Three posts set the air gap of a small electromagnetic brake. Each stands between the magnet body and a fixed plate, on a 55 mm circle, and an M3 screw through it pulls the two together with up to 2 kN.
- Between body and plate lie a friction disc of 4.0 mm and a sliding armature of 3.8 mm. The gap left over must be 0.10 to 0.14 mm, though disc and armature together vary by more than that.
- The armature slides along the posts, and pushes each one sideways with 19 N when the brake holds. Its slots are cut to suit the posts.
- The disc, 49 mm across, spins inside the circle and must not touch them.
- Dry air with some brake dust; no rust on the sliding face.
- 30,000 a year.

Nominal length is 4.0 + 3.8 + 0.12 = 7.92 mm. No turned length can follow discs and armatures that vary by more than the gap's tolerance. So the posts are turned slightly long, and three at a time are ground together to suit the parts of their own brake. The three also come out equal, which keeps the gap parallel.

The disc's edge is 3 mm from the post's axis, so 6 mm across would touch. I take 5 mm, which leaves 0.5 mm. A 3.2 mm bore passes the screw, and the wall is 0.9 mm. Under 2 kN the 11.6 mm² section carries 172 N/mm², safe for drawn free-cutting steel, and shortens by less than 0.01 mm.

That steel turns cleanly from bar. Nickel plating gives the armature a hard, rust-free surface to slide on. It goes on before grinding, so it doesn't change the length.

The model, in CadQuery:

```python
"""Spacer."""

import cadquery as cq

FLANGE_T = 3
HOUSING_L = 78
JOINT_Z = FLANGE_T + HOUSING_L
WALL_Z = 27
BRAKE_L = 20.5
AIR_GAP = 0.12
ARMATURE_T = 3.8
DISC_T = 4
SPACER_D = 5
SPACER_BORE = 3.2
POLE_Z = JOINT_Z + WALL_Z - BRAKE_L
ARMATURE_Z = POLE_Z - AIR_GAP - ARMATURE_T
DISC_Z = ARMATURE_Z - DISC_T
SPACER_L = POLE_Z - DISC_Z
bore = SPACER_BORE
d = SPACER_D
length = SPACER_L

ring = cq.Workplane("XY").circle(d / 2).circle(bore / 2).extrude(length)

result = ring
```
